Stands on a moving carriage and holds the drive that pushes a probe. Origin: the lead screw's axis; heights from the carriage's underside, mm.

- Carriage floor: 6 thick, right of x = -12.5; 8 thick behind y = 13.5. M2 screws come up at (-8.8, -7.8), (-9.8, 10.3), (2.7, -13.3); 2.5 dowels at (-8.2, 6.6), (-5.8, -13.4).
- Motor: 22 × 27, shaft up, axis at (-20, 0), face at 48.5; pilot 10, two M2 on a 17 circle. Its leads leave low down. The hub of its gear, 8.5 across, reaches down to 50.2; the hub's set screw, at 51.9, is turned from the rear.
- Screw bearing: 9 × 4, top at 54, 20 N downward.
- Two 3 mm rods at (6, ±7.2), from the carriage up to 54.
- Slider: 20.6 wide, from x = -5.5 rightward; it rises to 47.5, its 6 mm rod bosses to 51. Its arm goes up outside, right of x = 9.4.
- Circuit board in front: M2 at x = -9.5 and 6.5, height 52; its sensor, 4 wide, faces the slider at x = -2, heights 10 to 45.
- Flat-cable connector on the rear: two M1.6 at x = -20.8 and -26.2, height 18.5. It is 9 × 10 × 3, and comes through from the board on its leads.
- Room: radius 37.5 about (0, 4.5), past a fixed 6 mm column at (-31.5, 16) and, right of x = -12.5, a fixed housing behind y = 14. Five a year.

Motor, bearing and rods must keep their places to each other, so one block of aluminium 6061 holds them all. It is 54 mm high, with a round end of radius 16 about the motor.

The motor goes in from below, into a 22.6 mm bore that leaves 4.7 mm of wall at the round end and 1.7 mm at the flat rear. A 2.5 mm web carries its screws. A window 21.6 mm wide, from the floor up to a height of 49 mm, gives the slider 0.5 mm on each side. The 5 mm bridge above it holds the bearing on a 1 mm shoulder, which takes the 20 N.

The slider's bosses rise past the window, so 6.6 mm pockets run up to 51.5 mm. The last 2.5 mm hold the rods' ends.

The right-hand side is cut away by 6 mm to sit on the carriage's floor, where dowels set it and screws clamp it. A slot in front lets the sensor face the slider, and windows in front and rear let leads pass. Five a year suits milling, from above, below, the right, front and rear.

The model, in CadQuery:

```python
"""Drive tower. The lead screw's axis stands at (0, -4.5); z = 0 is the carriage's underside."""

import math
import cadquery as cq

EDGE = 0.3
NEEDLE = (20.5, -4.5)
PITCH = {1.6: 0.35, 2: 0.4, 2.5: 0.45, 3: 0.5}
CLEAR = {1.6: 1.8, 2: 2.2, 2.5: 2.9, 3: 3.4}
CBORE = {2: 4.2}
SHORT_TAP = 3.6
TAP = 5
DOWEL_D = 2.5
DOWEL_L = 6
REAM_ROOM = 0.6
STEPPER_PCD = 17
STEPPER_PILOT = (10, 1.5)
STEPPER_ROOM = 22.6
B684 = (4, 9, 4)
MODULE = 0.5
LIFT_CLEAR_D = 7.6
MOTOR_WALL = 2.5
KEY_HOLE_D = 2.4
FLOOR_H = 6
FLOOR_LEFT = -12.5
FEED, FEED_TEETH = (0, NEEDLE[1]), 40
FEED_MOTOR = (FEED[0] - MODULE * FEED_TEETH, FEED[1])
TOWER_H, TOWER_R, TOWER_RIGHT, TOWER_REAR = 54, 16, 9, 8.5
TOWER_FRONT, TOWER_CAP, REBATE_X = FEED[1] - TOWER_R, 6, FLOOR_LEFT - 0.2
FEED_FACE, FEED_SCREW_H = 48.5, 51.9  # the motor's face and its gear's set screw
WINDOW_X, WINDOW_W, WINDOW_TOP, WINDOW_R = -6, 21.6, 49, 2.7  # room for the slider
PORT, PORT_H, PORT_DEPTH = (-29.5, -18.5), (9, 25), 10.5  # window for the wires
REAR_PORT, REAR_PORT_H, REAR_PORT_DEPTH = (-18, -12), (9, 20.5), 6  # the board's harness passes both windows with its connector on
SENSOR_X, SENSOR_W, SENSOR_H = -2, 4, (10, 45)
TOWER_SCREWS, TOWER_DOWELS = [(-8.8, -12.3), (-9.8, 5.8), (2.7, -17.8)], [(-8.2, 2.1), (-5.8, -17.9)]
ROD_D = 3
RODS = [(6, FEED[1] - 7.2), (6, FEED[1] + 7.2)]
ROD_POCKET_D = 6.6
ROD_POCKET_H = (4.5, 51.5)
HOLE_X, HOLE_H = (-9.5, 6.5), (2.8, 52)
RIBBON_SCREWS = 5.4
LOWER_RIBBON = (-23.5, 18.5)
RIBBON_TAP = 5


def pair(centre, span):
    return [(centre[0] + side * span / 2, centre[1]) for side in (1, -1)]


def drilled(place, points, diameter, depth):
    """Round tools that run from the workplane along its normal."""
    return place.pushPoints(points).circle(diameter / 2).extrude(depth)


def tapped(place, points, size, depth):
    """A blind thread, and the tap drill's hole three pitches past it."""
    thread = drilled(place, points, size, depth)
    return thread.union(drilled(place, points, size - PITCH[size], depth + 3 * PITCH[size]))


def port(place, x, h, depth):
    return (
        place.moveTo(x[0], h[0])
        .rect(x[1] - x[0], h[1] - h[0], centered=False)
        .extrude(depth)
        .edges("|Y")
        .fillet(WINDOW_R)
    )


FEED_MOTOR_SCREWS = pair(FEED_MOTOR, STEPPER_PCD)

base = cq.Workplane("XY")
floor = cq.Workplane("XY", origin=(0, 0, FLOOR_H))
top = cq.Workplane("XY", origin=(0, 0, TOWER_H))
front = cq.Workplane("XZ", origin=(0, TOWER_FRONT, 0))
front_inward = cq.Workplane("ZX", origin=(0, TOWER_FRONT, 0))
rear = cq.Workplane("XZ", origin=(0, TOWER_REAR, 0))

rear_left = FEED_MOTOR[0] - math.sqrt(TOWER_R**2 - (TOWER_REAR - FEED_MOTOR[1]) ** 2)
tower = (
    cq.Workplane("XY")
    .moveTo(FEED_MOTOR[0], TOWER_FRONT)
    .threePointArc((FEED_MOTOR[0] - TOWER_R, FEED_MOTOR[1]), (rear_left, TOWER_REAR))
    .lineTo(TOWER_RIGHT, TOWER_REAR)
    .lineTo(TOWER_RIGHT, TOWER_FRONT)
    .close()
    .extrude(TOWER_H)
    .edges("|Z and >X and >Y")
    .fillet(1.2)
    .faces(">Z")
    .edges()
    .chamfer(EDGE)
)

# rebate for the carriage's floor
tower = tower.cut(cq.Workplane("XY", origin=(REBATE_X, 0, 0)).box(40, 60, FLOOR_H, centered=(False, True, False)))

tower = tower.cut(drilled(base, [FEED_MOTOR], STEPPER_ROOM, FEED_FACE))
tower = tower.cut(drilled(base, [FEED_MOTOR], STEPPER_PILOT[0], TOWER_H + 1))

window = (
    cq.Workplane("YZ", origin=(WINDOW_X, 0, 0))
    .moveTo(FEED[1], WINDOW_TOP / 2)
    .rect(WINDOW_W, WINDOW_TOP)
    .extrude(TOWER_RIGHT - WINDOW_X)
    .edges("|X")
    .fillet(WINDOW_R)
)
sensor_slot = (
    front.moveTo(SENSOR_X, sum(SENSOR_H) / 2)
    .slot2D(SENSOR_H[1] - SENSOR_H[0] + 0.6, SENSOR_W + 0.6, 90)
    .extrude(-PORT_DEPTH)
)
tower = (
    tower.cut(window)
    .cut(port(front, PORT, PORT_H, -PORT_DEPTH))
    .cut(port(rear, REAR_PORT, REAR_PORT_H, REAR_PORT_DEPTH))
    .cut(sensor_slot)
)

tower = (
    tower.copyWorkplane(top)
    .pushPoints([FEED])
    .cboreHole(LIFT_CLEAR_D, B684[1], B684[2], TOWER_CAP)
    .faces(">Z")
    .edges("%CIRCLE")
    .filter(lambda e: 4 < e.radius() < 6)  # the rims of the bearing's seat and the motor's pilot
    .chamfer(EDGE)
    .copyWorkplane(top)
    .pushPoints(FEED_MOTOR_SCREWS)
    .cboreHole(CLEAR[2], CBORE[2], TOWER_H - FEED_FACE - MOTOR_WALL, TOWER_CAP)
)

tower = (
    tower.cut(drilled(floor, RODS, ROD_POCKET_D, ROD_POCKET_H[1] - FLOOR_H))
    .cut(drilled(floor, RODS, ROD_D, TOWER_H))
    .cut(tapped(floor, TOWER_SCREWS, 2, TAP))
    .cut(drilled(floor, TOWER_DOWELS, DOWEL_D, DOWEL_L / 2 + REAM_ROOM))
    .cut(tapped(front_inward, [(HOLE_H[1], x) for x in HOLE_X], 2, SHORT_TAP))
    .cut(drilled(rear, pair(LOWER_RIBBON, RIBBON_SCREWS), 1.6, RIBBON_TAP))
    .cut(drilled(rear, [(FEED_MOTOR[0], FEED_SCREW_H)], KEY_HOLE_D, TOWER_REAR - FEED[1]))  # for the key to the motor gear
)

result = tower
```
